Six of these hold a plastic cover on a cast gear case, so 1.8 million are needed a year. Measure from the back of the case's flange, at its outer edge.

- Case: the hook goes behind the flange, at height 0. The nearest case wall stands 3.7 mm in from the edge.
- Cover: a groove with its floor at 10.3 mm, 3.2 to 4.3 mm in from the edge. A bead in front of it rises to 10.65 mm.
- Ribs on both parts leave 15.9 mm of width.
- The seal under the cover pushes back with about 50 N per clip, and the cover must stay down on the case.
- Pushed on from the side, without tools that turn.
- Engine bay: salt water, 25 g of shaking, −40 to 140 °C.

A C-shaped spring strip needs no thread and goes on in one push. I choose hard 301 stainless, which springs and resists salt.

The clip is 15.5 mm wide, to fill the space between the ribs. Strip of that width is simply sheared to length, without scrap, and both hooks are formed on a multi-slide. The strip is 0.5 mm thick and bent to 2 mm inside, four times its thickness, so that hard strip does not crack.

The hooks turn through 115 degrees at the case and 125 at the cover, so their tips lean back toward each other, behind the flange and into the groove. Free, the tips stand 0.53 mm closer than when fitted, and that spread gives the grip. The lever squared, summed along the strip, is about 215 mm³, so each newton opens the tips by 215 / (190 000 × 0.16) = 0.007 mm. The grip is then about 0.53 / 0.007 = 76 N, above the seal's 50 N. With a lever of 4.5 mm to the web, the stress is 76 × 4.5 / 0.65 = 530 MPa. As they pass the bead, the tips open by 0.88 mm, which takes about 126 N and 870 MPa. So the strip must be full hard, which yields at about 965 MPa; half-hard strip, at about 760 MPa, would stay bent open. The actual grip is to be measured on samples.

CAD program (OpenSCAD, mm):

```openscad
// Clip. Free, about its seat; fitted, its tips stand 0.53 further apart.

$fn = 96;

CLIP_W = 15.5;
CLIP_T = 0.5;
CLIP_R = 2;
CLIP_H = 12.4;
// at the housing and at the cover
CLIP_BENDS = [115, 125];
CLIP_TIPS = [0.8, 1.3];
CLIP_GAP = 0.4;
CLIP_LOW = 1.7;

inner = CLIP_R;
outer = CLIP_R + CLIP_T;
low = CLIP_LOW;
high = CLIP_LOW + CLIP_H - 2 * (CLIP_R + CLIP_T);
bottom = -CLIP_BENDS[0];
top = CLIP_BENDS[1];

// A point of the bend about this height, or beyond it along the straight tip.
function at(z, radius, angle, tip = 0) = [
    CLIP_GAP - CLIP_R + radius * cos(angle) - sign(angle) * tip * sin(angle),
    z + radius * sin(angle) + sign(angle) * tip * cos(angle)
];

// The points of the bend about this height, from one angle to another.
function bend(z, radius, from, to) =
    let (steps = ceil($fn * abs(to - from) / 360))
    [for (i = [0:steps]) at(z, radius, from + (to - from) * i / steps)];

rotate([90, 0, 0])
    linear_extrude(height = CLIP_W, center = true)
        polygon(concat(
            bend(high, outer, 0, top),
            [at(high, outer, top, CLIP_TIPS[1]), at(high, inner, top, CLIP_TIPS[1])],
            bend(high, inner, top, 0),
            bend(low, inner, 0, bottom),
            [at(low, inner, bottom, CLIP_TIPS[0]), at(low, outer, bottom, CLIP_TIPS[0])],
            bend(low, outer, bottom, 0)
        ));
```
